A mecanum wheel carries small free-turning rollers. Each has a soft tread moulded round a hard middle, and this part is that middle.

- Turns on a fixed steel pin, 2 mm across, between two nylon faces 29 mm apart.
- The finished roller's outside is a barrel, 13 mm across in the middle and just under 10 mm near the ends. Only the tread may touch the floor.
- The tread must not creep off lengthwise.
- Load: up to 16 N across the pin and 16 N along it.
- Speed: up to about 1,600 rpm when the car runs sideways.
- Dry indoor use, no greasing.
- 36,000 a year.

With no grease, the core has to be its own bearing, so I choose PA6 on the steel pin. The load spreads over 27.7 mm of straight bore: 16 / (2 x 27.7) = 0.29 MPa on average at 0.17 m/s, which is mild for dry nylon; wear at the ends is to be tested. The bore is 2.2 mm, with a 0.4 mm lead-in at each end for the pin.

At 28.5 mm long it has 0.25 mm of play at each end. The neck is 5.6 mm across, which leaves a 1.7 mm wall and room for 3.7 mm of tread in the middle.

I don't rely on the tread bonding to nylon. Flanges of 8.4 mm, 0.9 mm thick, trap it lengthwise and stay below its surface. Nothing keys it against turning on the round neck, but only the small friction in the bore and at the end faces acts there.

The mould parts along the axis, with core pins from both ends and two cores at a shot to suit 36,000 a year.

The part in build123d (millimetres):

```python
"""Roller core."""

from math import hypot
from build123d import *

ROLLER_L = 28.5
FLANGE_D = 8.4
FLANGE_T = 0.9
FLANGE_R = 0.4
TREAD_L = ROLLER_L - 2 * FLANGE_T
CORE_D, CORE_BORE, CORE_MOUTH, FLANGE_DRAFT = 5.6, 2.2, 0.4, 0.1  # a straight bore with a lead-in at each end


def both_sides(points):
    """A half outline and its mirror image in the x axis, as one run."""
    return [*points, *[(x, -y) for x, y in reversed(points) if y]]


def round_corners(sketch, corners, radius):
    fillet([v for v in sketch.vertices() if any(hypot(v.X - x, abs(v.Y) - y) < 0.01 for x, y in corners)], radius)


end, neck = ROLLER_L / 2, TREAD_L / 2
with BuildPart() as core:
    with BuildSketch(Plane.XZ) as section:
        Polygon(*both_sides([(CORE_BORE / 2, end - CORE_MOUTH), (CORE_BORE / 2 + CORE_MOUTH, end), (FLANGE_D / 2, end), (FLANGE_D / 2, neck),
                             (CORE_D / 2, neck - FLANGE_DRAFT)]), align=None)
        round_corners(section, [(FLANGE_D / 2, end)], FLANGE_R)
    revolve(axis=Axis.Z)

result = core.part
```
